A cardboard robot's arms are light sandwich boards, 3 mm thick, with a fluted core 2.5 mm high. Please design the flat face sheet. Each arm has two and each robot two arms, so 120 are needed a year, and one shape should serve both arms and both sides.

The datum is the shoulder axis, with the arm hanging. A servo horn is glued to the inner face in a bed 42 mm long fore and aft and 12 mm high, centred on the axis. Its screw, with a 4 mm head, is driven from outside through the arm.

The arm should end in a hand that an audience can read, between 150 and 180 mm below the axis; the table is 225 mm below. It swings from 30° back to 130° forward at up to 500°/s. The servo holds 0.06 N m steadily. Indoor use.

The sheet only has to carry skin forces in a very light arm, so 0.25 mm card is enough. Its area is about 70 cm², which at 0.8 g/cm³ is 1.4 g. Even a whole arm of 6 g, centred 80 mm out, asks 0.005 N m when level, far below the servo's 0.06 N m.

Laser cutting gives the free outline without a die. The sheet is flat and has no front or back, so turning it over makes the other arm.

At the shoulder the outline is about 47 mm wide, which leaves a margin of 1.5 mm or more round the 42 mm glue bed. A 4.5 mm hole on the axis passes the screw's head.

Below, the arm narrows at the wrist and opens into three fingers of different lengths. The longest ends 160 mm under the axis, so it clears the table by over 60 mm. Corners are rounded by 1 mm or more.

The part in FreeCAD (millimetres):

```python
"""Arm liner."""

import math

import FreeCAD as App
import Part
from FreeCAD import Vector

PAPER = 0.25
ARM_OUTLINE = [
    (27, 11, 1), (6, 12, 20), (-11, 16, 20), (-22, 15, 5), (-23, -10, 30), (-12, -46, 8), (-31, -88, 4), (-26, -161, 2),
    (-13, -156, 4), (-6, -106, 1), (0, -136, 2), (9, -128, 6), (14, -81, 1), (21, -114, 2), (30, -101, 15), (31, -44, 1), (18, -33, 1), (21, -14, 30),
]
ARM_HOLE = 4.5


def arm_outline():
    points = [Vector(x, y, 0) for x, y, _ in ARM_OUTLINE]
    arcs = []
    for i, corner in enumerate(points):
        radius = ARM_OUTLINE[i][2]
        back = (points[i - 1] - corner).normalize()
        ahead = (points[(i + 1) % len(points)] - corner).normalize()
        half = back.getAngle(ahead) / 2
        setback = radius / math.tan(half)
        middle = (back + ahead).normalize() * (radius / math.sin(half) - radius)
        arcs.append((corner + back * setback, corner + middle, corner + ahead * setback))

    edges = []
    for i, (start, middle, end) in enumerate(arcs):
        edges.append(Part.LineSegment(arcs[i - 1][2], start).toShape())
        edges.append(Part.Arc(start, middle, end).toShape())
    outer = Part.Face(Part.Wire(edges))
    hole = Part.Face(Part.Wire(Part.makeCircle(ARM_HOLE / 2)))
    return outer.cut(hole).Faces[0]


outline = arm_outline()

result = outline.extrude(Vector(0, 0, PAPER))
Part.show(result)
```
